This part carries a small servo motor's magnet ring and drives the sun gear of its reducer. Positions run forward from the motor housing's rear end.

- Two ball bearings, 4 × 9 × 4 mm, at −1 to 3 mm and 12 to 16 mm. Their inner rings are 5.6 mm across. Both are pressed on before the rotor enters the drive.
- Magnet ring: bore 20 mm, outside 27 mm, from 4 to 12 mm, bonded on. It slides on from the front.
- Sun gear: 4.025 mm bore with a flat 0.5 mm deep, from 17.1 to 21.1 mm. The shaft slides into it and is held with retaining compound.
- Encoder magnet: 4 mm across, bonded to the rear end at −1 mm.
- The bearing in the rear shield must not be rubbed by anything that turns, except at its inner ring.
- Torque 0.55 N m at most, up to 5,200 rpm.
- Needed: 480 a year.

Magnet ring, bearings and sun gear must run on one axis at 5,200 rpm, so shaft and hub are one turned piece of 7075, left bare.

The shaft is 4.005 mm, a light press for both bearings. At 0.55 N m it sees 16 × 550 / (π × 4³) = 44 MPa in shear, and about 65 MPa at the flat, taken as a 3.5 mm round, which aluminium carries easily. Shoulders of 5.5 mm touch only the inner rings.

The hub's body is 19.96 mm across and 7 mm long, which leaves a thin film for adhesive. The bond is 440 mm² and carries 55 N, about 0.13 MPa. A 22 mm collar at the rear stops the magnet ring at 4 mm, and a chamfer at the front leads it on.

The flat for the sun gear is milled over the last 4 mm of the shaft. The plain rear end takes the encoder magnet.

The part in FreeCAD (millimetres):

```python
"""Rotor hub 52. It is drawn with z = 0 at the housing's rear end and z forward; only the depths in Drive count from the output face."""

import FreeCAD as App
import Part
from FreeCAD import Vector

BALL_BEARINGS = {684: (4, 9, 4), 686: (6, 13, 5), 6900: (10, 22, 6)}  # ISO 15: bore, outside, width
K5 = 0.005  # ISO 286, on the seats of ball bearings
PLAY = 0.04
LEAD_IN = 0.4


class Drive:
    """A joint drive. Its output face lies on z = 0 and looks up; depths count down from there; its sockets look along +y."""

    def __init__(self, bearing, bearing_at, reducer_length, sun_seat, rotor_bore, stack, winding, rotor_bearing):
        self.bearing = bearing  # crossed rollers: bore, outside, width
        self.bearing_at = bearing_at
        self.reducer_length = reducer_length
        self.sun_seat = sun_seat
        self.rotor_bore = rotor_bore
        self.stack = stack
        self.winding = winding
        self.rotor_bearing = rotor_bearing

    @property
    def reducer_at(self):
        return self.bearing_at + self.bearing[2]

    @property
    def motor_at(self):
        return self.reducer_at + self.reducer_length

    @property
    def stack_at(self):
        return self.motor_at + 1 + self.winding

    @property
    def housing_end(self):
        return self.stack_at + self.stack + self.winding + 1.5


SMALL = Drive(bearing=(20, 36, 8), bearing_at=8, reducer_length=12, sun_seat=4,
              rotor_bore=20, stack=8, winding=2.5, rotor_bearing=684)
SUN_GAP, SHAFT_FLAT = 1.1, 0.5


def turned(*points):
    """Revolves a half section of (diameter, z) or (diameter, z, chamfer) about z."""
    at, section = [Vector(p[0] / 2, 0, p[1]) for p in points], []
    for k, p in enumerate(points):
        if len(p) > 2:
            section += [at[k] + (at[j % len(at)] - at[k]).normalize() * p[2] for j in (k - 1, k + 1)]
        else:
            section.append(at[k])
    face = Part.Face(Part.makePolygon(section + [section[0]]))
    return face.revolve(Vector(0, 0, 0), Vector(0, 0, 1), 360)


m = SMALL

bore, _, width = BALL_BEARINGS[m.rotor_bearing]
shaft, front, stack = bore + K5, m.housing_end - m.motor_at + 0.5 - width, m.winding + 1.5
tip = front + width + SUN_GAP + m.sun_seat
hub = turned((0, -1), (shaft, -1, 0.3), (shaft, width - 1), (bore + 1.5, width - 1), (bore + 1.5, width - 0.75), (m.rotor_bore + 2, width - 0.75), (m.rotor_bore + 2, stack),
             (m.rotor_bore - PLAY, stack), (m.rotor_bore - PLAY, front - 1, LEAD_IN), (bore + 1.5, front - 1), (bore + 1.5, front), (shaft, front), (shaft, tip, 0.3), (0, tip))
hub = hub.cut(Part.makeBox(bore / 2 + SHAFT_FLAT, 2 * bore, m.sun_seat, Vector(bore / 2 - SHAFT_FLAT, -bore, tip - m.sun_seat)))

result = hub
Part.show(result)
```
